Nine crimped sockets need an insulating holder inside a cable plug's metal shell. Datum: a step in the shell's bore; distances in mm, positive towards the cable.
- Shell: bore 11.5 at -12, 11.7 at the step, 12.3 behind it. A rib 1.3 wide reaches in to radius 5.4, from -12 to +7, 112.5 degrees anticlockwise from the earth seen from the cable. The part enters from the cable's end.
- A flat ring, bore 10.5, pushes it forward at +11.7.
- Mating insulator: face at -16.0, towers 2.16 wide and 3.5 high, 1.5 at the earth; one central, eight on a 7.8 circle. Pins are 1.0, tips at -8.5.
- Sockets: 1.6 shank, 6.9 long to the collar, a 1.92 barb ahead of the collar, a 2.1 x 4.8 barrel behind.
- A bowed spring, 1.8 wide and 10.7 long, joins the earth socket's collar to the shell.
- Earth connects at least 1 before the rest. 480 V. 20,000 a year.

The part is a block full of stepped holes, so it is moulded in flame-retardant polyamide.

Each tower gets a well of 2.36 mm, 0.1 clear all round. The earth's well is only 1.5 mm deep, which lets its socket stand 2 mm further forward than the others and make contact first.

As with any multi-pole connector, the contacts must find each other. A 1.85 mm bore grips each socket's barb, while the barrel has 0.2 mm of play in its chamber.

A band of 12.2 mm stands against the shell's step. From it two legs, 8.4 mm long, reach back to the ring, which holds the insert forward and leaves the space between them for the wires. A groove 1.4 mm wide runs over the shell's rib and clocks the part.

The earth spring lies in a pocket 2.0 by 11 mm, open to the socket's collar and to the shell. A 0.4 mm flat keeps the gate's mark clear of the bore.

The part in CadQuery (millimetres):

```python
"""Socket insert. A well for each tower, a band that stands against the shell's step, and two legs that reach back to the flat ring.
Z runs towards the cable; the shell's step, the brief's datum, lies at z = 48."""

import math
import cadquery as cq

NOSE_D = 16.2
SHELL_BORE = 11.5
SHELL_SEAT, SHELL_STEP, SHELL_RIB, RIB_ANGLE = 12.3, 48, (1.3, 5.4), 225  # for the socket insert, which goes in from the rear; rib: width, radius
SOCKET_INSERT_Z = 32.2
SOCKET_INSERT_END = 51.3
INSERT_PLAY = 0.1
WELL_D = 2.36
TOWER_H = 3.5
EARTH_LEAD = 2
FACE_WALL = 0.8
FACE_LEAD_IN = 0.4
CAVITY_D = 1.85
ENTRY_D = 1.25
CHAMBER_D = 2.3
GATE_FLAT = 0.4  # a flat keeps the gate's vestige off the shell's bore
CONTACTS, CONTACT_CIRCLE, EARTH_CONTACT = 9, 7.8, 3  # round the circle U, V, W, earth, two data and two brake; the data's screen in the middle
SOCKET_L = 6.9
CRIMP_D = 2.1
CRIMP_COLLAR = 1.2
CLIP_W = 1.8
CLIP_ARM = 5
CLIP_BEND = 6
CLIP_ROOM = 11
CONTACT_ANGLES = [(k - 0.5) * 360 / (CONTACTS - 1) for k in range(CONTACTS - 1)]
PLUG_BODY_END = 59.7


def slope(length, degrees):
    return length * math.tan(math.radians(degrees))


def polar(radius, degrees):
    return radius * math.cos(math.radians(degrees)), radius * math.sin(math.radians(degrees))


def half_section(points):
    """The section of a round piece from (diameter, z) points."""
    return cq.Workplane("XZ").polyline([(d / 2, z) for d, z in points]).close()


def round_piece(points):
    """A half section turned about the Z axis."""
    return half_section(points).revolve(360, (0, 0, 0), (0, 1, 0))


def sector(inner, outer, middle, arc, z):
    """Part of a flat ring between two radii, at height z."""
    start, end = middle - arc / 2, middle + arc / 2
    return (
        cq.Workplane("XY", origin=(0, 0, z))
        .moveTo(*polar(inner, start))
        .lineTo(*polar(outer, start))
        .threePointArc(polar(outer, middle), polar(outer, end))
        .lineTo(*polar(inner, end))
        .threePointArc(polar(inner, middle), polar(inner, start))
        .close()
    )


def side_view(points):
    """A sketch of (y, z) points, to be extruded along X."""
    return cq.Workplane("YZ").polyline(points).close()


EARTH_ANGLE, COLLAR_TOP = CONTACT_ANGLES[EARTH_CONTACT], (CONTACT_CIRCLE + CRIMP_D) / 2
SOCKET_TURN = EARTH_ANGLE - 90  # the socket insert is drawn with its earth contact on top
TOWERS = [TOWER_H - EARTH_LEAD * (k == EARTH_CONTACT) for k in range(CONTACTS)]
SOCKET_COLLARS = [SOCKET_INSERT_Z + tower + FACE_WALL + 0.1 + SOCKET_L for tower in TOWERS]
CLIP_Z = SOCKET_COLLARS[EARTH_CONTACT] + CRIMP_COLLAR / 2
SOCKET_FLAT = (SHELL_SEAT - INSERT_PLAY) / 2 - GATE_FLAT


def contact_places(turn=0.0):
    return [*[polar(CONTACT_CIRCLE / 2, a - turn) for a in CONTACT_ANGLES], (0, 0)]


def cavity(rear, collar, front, hole):
    """A contact's room, from the insert's rear: the chamber of its barrel, and the bore in which its barb bites."""
    return [(0, rear), (CHAMBER_D + 2 * slope(abs(rear - collar), 0.55), rear), (CHAMBER_D, collar), (CAVITY_D, collar),
            (CAVITY_D - 2 * slope(abs(collar - front), 0.55), front), (hole, front)]


def clip_pocket():
    """The earth clip's pocket, open to the shell and to the earth socket's collar."""
    start, end, collar = CLIP_Z - CLIP_ROOM / 2, CLIP_Z + CLIP_ROOM / 2, SOCKET_COLLARS[EARTH_CONTACT]
    floor = COLLAR_TOP + slope(CLIP_ARM, CLIP_BEND) - 0.2
    return side_view([(floor, start), (NOSE_D / 2, start), (NOSE_D / 2, end), (floor - 0.7, end), (floor - 0.7, collar - 2), (floor, start + 1)]).extrude(CLIP_W / 2 + 0.1, both=True)


band, (rib, reach) = SHELL_SEAT - INSERT_PLAY, SHELL_RIB
nose, face, rear = SHELL_BORE + 0.05, SHELL_BORE + 0.05 - 2 * slope(SHELL_STEP - SOCKET_INSERT_Z, 0.55), band - 2 * slope(SOCKET_INSERT_END - SHELL_STEP, 0.55)
body = round_piece([(0, SOCKET_INSERT_Z), (face, SOCKET_INSERT_Z), (nose, SHELL_STEP), (band, SHELL_STEP), (rear, SOCKET_INSERT_END), (0, SOCKET_INSERT_END)])
for angle in (90, 270):
    body = body.union(sector(rear / 2 - 0.85, rear / 2, angle, 90, SOCKET_INSERT_END).extrude(PLUG_BODY_END - SOCKET_INSERT_END, taper=0.55))

flat = 2 * SOCKET_FLAT
body = body.cut(
    half_section([(NOSE_D, SOCKET_INSERT_Z), (flat, SOCKET_INSERT_Z), (flat, SHELL_STEP), (flat + rear - band, SOCKET_INSERT_END), (NOSE_D, SOCKET_INSERT_END)])
    .extrude(NOSE_D, both=True)
)

for end in (SOCKET_INSERT_Z, SOCKET_INSERT_END):  # groove for the shell's rib
    draft = 2 * slope(abs(end - SHELL_STEP), 0.55)
    groove = (
        cq.Workplane("XY", origin=(reach + 0.95, 0, SHELL_STEP))
        .rect(2, rib + 0.1)
        .workplane(offset=end - SHELL_STEP)
        .rect(2 + draft, rib + 0.1 + draft)
        .loft()
        .rotate((0, 0, 0), (0, 0, 1), RIB_ANGLE - SOCKET_TURN)
    )
    body = body.cut(groove)

for place, tower, collar in zip(contact_places(SOCKET_TURN), TOWERS, SOCKET_COLLARS):
    floor = SOCKET_INSERT_Z + tower
    room = round_piece([*cavity(SOCKET_INSERT_END, collar, floor + FACE_WALL, ENTRY_D + 0.02), (ENTRY_D, floor + FACE_LEAD_IN), (ENTRY_D + 0.5, floor),
                        (WELL_D - 2 * slope(tower, 0.55), floor), (WELL_D, SOCKET_INSERT_Z), (0, SOCKET_INSERT_Z)])
    body = body.cut(room.translate((*place, 0)))

result = body.cut(clip_pocket())
```
